- Keeps the eye of a counterbalance cylinder on its pin. The robot has two such pins.
- Pin: 60 mm, with one M12 screw on its axis that runs right through it into the casting. The pin's end lies 0.5 mm below the bearing's face.
- Bearing: the inner ring is 60 mm in bore and about 70 mm over its shoulder. The outer ring starts at about 84 mm and swings, so nothing may touch it.
- On this side of the bearing the eye's bore is 95 mm.
- Load: clamping force of the screw; side thrust is small.
- 1,600 a year.

The part has to press on the inner ring and stay off the outer one. Any disc between about 70 and 84 mm does that; at 74 mm it covers the whole shoulder and stays about 5 mm clear of the outer ring.

Because the pin ends 0.5 mm short, the screw's force goes into the ring and clamps it, instead of ending on the pin.

The disc rests on the ring's edge and is pulled at its middle, so it bends like a dished washer. At 8 mm it doesn't stay flat under the full pull of the class 12.9 screw, about 70 kN: S235 gives way at 2π × (235 × 8² / 4) × (37 − 6.75) / (31 − 9) = 32 kN, and the disc then dishes until its middle lands on the pin. The assembly drawing therefore limits this screw, which is set with thread lock, to 40 N m. That clamps the ring with about 17 kN, plenty for the small side thrust, and bends the disc by only about 0.1 mm of the 0.5 mm gap. One 13.5 mm hole takes the M12 screw.

There is nothing to turn or mill: it is laser-cut from S235 plate, tumbled to take off the burr and powder-coated. Both faces are alike, so it can't go on the wrong way round.

The part in build123d (millimetres):

```python
"""Keeper plate."""

from build123d import *

CLEAR = {3: 3.4, 4: 4.5, 5: 5.5, 6: 6.6, 8: 9, 10: 11, 12: 13.5, 16: 17.5, 20: 22, 24: 25}
KEEPER = (74, 8)  # its M12 screw gets 40 N m and no more: full torque would dish the disc on to the pin


def turned(profile):
    """A solid of revolution about z through the points (r, z); a third number rounds that corner."""
    with BuildPart() as solid:
        with BuildSketch(Plane.XZ) as half:
            Polygon(*[p[:2] for p in profile], align=None)
            for r, z, radius in [p for p in profile if len(p) > 2]:
                fillet(half.vertices().sort_by_distance((r, z, 0))[0], radius)
        revolve(axis=Axis.Z)
    return solid.part.solid()


def tube(d, z0, z1, bore=0):
    return turned([(bore / 2, z0), (d / 2, z0), (d / 2, z1), (bore / 2, z1)])


with BuildPart() as keeper:
    add(tube(KEEPER[0], 0, KEEPER[1], CLEAR[12]))

result = keeper.part
```
